We need the turning shell of an external-rotor motor that sits inside a blower wheel. z = 0 is the face on which the wheel's disc seats, z toward the inlet.

- Wheel disc: neck of 78.1 mm bore, six 3.2 mm holes on a 92 mm circle.
- Eight ferrite magnets, outer radius 37 mm, 5 mm thick, from z = 2.7 to 42.7. They need a magnetic return path.
- Hub on the axis: 21 mm diameter, its front end at z = 56.7.
- Fixed stator: reaches z = 49.2 out to 30.4 mm radius.
- Fixed collar: tip at z = 1.2, 71.5 mm outside diameter.

It passes 0.56 N m at up to 2,880 rpm. The stator sheds about 25 W, to be carried off by air that the wheel's suction draws from the open end. Prefiltered room air, -25 to +50 °C, 20,000 a year.

Magnetic return, strength and a deep round shape point to one material and process: drawing steel DC01, 2 mm thick, deep drawn. A last strike sizes the 74 mm bore for the magnets and coins a seat for the hub, 21.05 mm across and 0.5 mm deep. The hub is centred there and welded.

Outside, the cup measures 78 mm and fits the wheel's neck. A 102 mm brim takes the disc and its rivets. The inner edge flares at 4 mm radius round the fixed collar.

The crown slopes at 13° from a 26 mm flat, with 10 mm corner radii that suit drawing. It clears the stator by nearly 3 mm. Six vents between 17 and 30 mm radius open 866 mm², 18% of the cup's section, and let the cooling air out into the wheel's suction. Primer inside and out, with paint over it outside, keeps rust off.

CAD program (CadQuery, mm):

```python
"""Rotor cup."""

from math import cos, radians, sin, tan
import cadquery as cq

WHEEL_AT = -34
WHEEL_T = 0.7
WHEEL_RIVETS = 6
WHEEL_RIVET_HOLE = 3.2
WHEEL_RIVET_PCD = 92
CUP_D, CUP_AT = 78, 23.5
CUP_T, BRIM_D, BRIM_R = 2, 102, 2
CUP_L = CUP_AT - WHEEL_AT + WHEEL_T + CUP_T
CUP_FLAT_D, CUP_CONE, CUP_CORNER = 26, 13, 10
VENTS, VENT_ANGLE, VENT_IN, VENT_OUT, VENT_W, VENT_CORNER = 6, 15, 17, 30, 12, 1.5
HUB_D = 21
HUB_SEAT = 0.5
HUB_PLAY = 0.05


def polar(r, angle, centre=(0, 0)):
    return centre[0] + r * cos(radians(angle)), centre[1] + r * sin(radians(angle))


def circle_of(pcd, count, start=0):
    return [polar(pcd / 2, start + k * 360 / count) for k in range(count)]


BRIM_HOLES = circle_of(WHEEL_RIVET_PCD, WHEEL_RIVETS)


def cup_form(inset, across_brim=BRIM_D):
    """The solid under the cup's outside (inset 0) or inside (inset CUP_T). The crown is z = 0."""
    r, flat = CUP_D / 2 - inset, CUP_FLAT_D / 2 - inset * tan(radians(CUP_CONE / 2))
    shoulder, brim, base = -inset - (r - flat) * tan(radians(CUP_CONE)), CUP_T - inset - CUP_L, -CUP_L - CUP_T
    section = (
        cq.Sketch()
        .polygon([(0, base), (across_brim / 2, base), (across_brim / 2, brim), (r, brim), (r, shoulder), (flat, -inset), (0, -inset), (0, base)])
        .vertices(cq.selectors.NearestToPointSelector((r, brim, 0)))
        .fillet(BRIM_R + inset)
        .reset()
        .vertices(cq.selectors.BoxSelector((1, -CUP_L / 2, -1), (across_brim, 1, 1)))
        .fillet(CUP_CORNER - inset)
        .reset()
    )
    return cq.Workplane("XZ").placeSketch(section).revolve(360, (0, 0, 0), (0, 1, 0))


outside, inside = cup_form(0), cup_form(CUP_T)
vent = (
    cq.Workplane("XY", origin=(VENT_IN, 0, -CUP_L))
    .box(VENT_OUT - VENT_IN, VENT_W, CUP_L, centered=(False, True, False))
    .edges("|Z and <X")
    .fillet(VENT_W / 2 - 1)
    .edges("|Z and >X")
    .fillet(VENT_CORNER)
)
cup = outside.cut(inside)
for k in range(VENTS):
    cup = cup.cut(vent.rotate((0, 0, 0), (0, 0, 1), VENT_ANGLE + k * 360 / VENTS))
rivet_holes = (
    cq.Workplane("XY", origin=(0, 0, -CUP_L - 1))
    .pushPoints(BRIM_HOLES)
    .circle(WHEEL_RIVET_HOLE / 2)
    .extrude(CUP_T + 2)
)
cup = cup.cut(rivet_holes)
# the hub's seat, coined by the punch that sizes the bore
hub_seat = cq.Workplane("XY", origin=(0, 0, -CUP_T)).circle((HUB_D + HUB_PLAY) / 2).extrude(HUB_SEAT)
cup = cup.cut(hub_seat)

result = cup
```
